Three cables reach a robot arm at its fixed base, and each must unplug there without any chance of being put in another's place. The connectors have panel threads M20 × 1.5 for 72 V power, M12 × 1 for the bus and M16 × 1.5 for the brake release; their wires go on into the base through a 40 mm round window in the middle of a flat pad of 64 mm diameter, which has four M4 threads at ±18 mm across and ±19 mm up from its centre. Cables get tugged when the floor is cleaned, the hall is dusty, and 100 are needed a year.

The connectors already differ in size, so no plug fits another's socket. I also give each connector a face of its own: power in front, bus and brake release on opposite sides. The sockets then face in different directions, and there is room for fingers round each plug.

A sheet box would need nuts inside, which nobody can reach once it is on the pad. Milled from solid 6061, the walls take the threads directly: 8 mm in front and 10 mm at the sides. The block is 62 × 66 × 32 mm. A pocket of 24 × 46 mm, 24 deep, opens toward the window and leaves solid metal at the four screws. These pass right through, with their heads sunk 4.5 mm, so a tug on a cable goes straight into the pad.

The side sockets sit 13 mm above the pad, which keeps the whole M16 thread within the pocket's depth.

The part in FreeCAD (millimetres):

```python
"""Connector box. The origin is the pad's centre, on its face; x points up, y across, and z away from the pad."""

import FreeCAD as App
import Part
from FreeCAD import Vector

CLEAR = {2: 2.4, 2.5: 2.9, 3: 3.4, 4: 4.5, 5: 5.5, 6: 6.6, 8: 9, 10: 11}


def four(x, y):
    return [(-x, -y), (x, -y), (x, y), (-x, y)]


BOX = (62, 66, 32)
BOX_SCREWS = four(19, 18)
SIDE_SOCKET_Z = 13
# Centre on the face, outward direction, thread
SOCKETS = {
    "power": (Vector(0, 0, BOX[2]), Vector(0, 0, 1), 20),
    "bus": (Vector(0, -BOX[1] / 2, SIDE_SOCKET_Z), Vector(0, -1, 0), 12),
    "release": (Vector(0, BOX[1] / 2, SIDE_SOCKET_Z), Vector(0, 1, 0), 16),
}


def drill(spot, outward, d, depth):
    """A hole's cylinder, from 1 mm outside the face down to its depth."""
    return Part.makeCylinder(d / 2, depth + 1, spot + outward, outward * -1)


def pad(wide, long, corner_radius, high):
    """A rectangle with round corners, drawn along z."""
    block = Part.makeBox(wide, long, high, Vector(-wide / 2, -long / 2, 0))
    corners = [e for e in block.Edges if e.BoundBox.ZLength > high / 2]
    return block.makeFillet(corner_radius, corners)


BOX_POCKET = (24, 46, 5, BOX[2] - 8)

box = pad(BOX[0], BOX[1], 6, BOX[2]).cut(pad(*BOX_POCKET))

holes = []
for x, y in BOX_SCREWS:
    spot = Vector(x, y, BOX[2])
    screw = drill(spot, Vector(0, 0, 1), CLEAR[4], BOX[2] + 1)
    head = drill(spot, Vector(0, 0, 1), 8, 4.5)
    holes += [screw, head]

for kind, (spot, outward, m) in SOCKETS.items():
    depth = BOX[2] - BOX_POCKET[3] if kind == "power" else (BOX[1] - BOX_POCKET[1]) / 2 + 1
    holes.append(drill(spot, outward, m, depth))

for hole in holes:
    box = box.cut(hole)

result = box
Part.show(result)
```
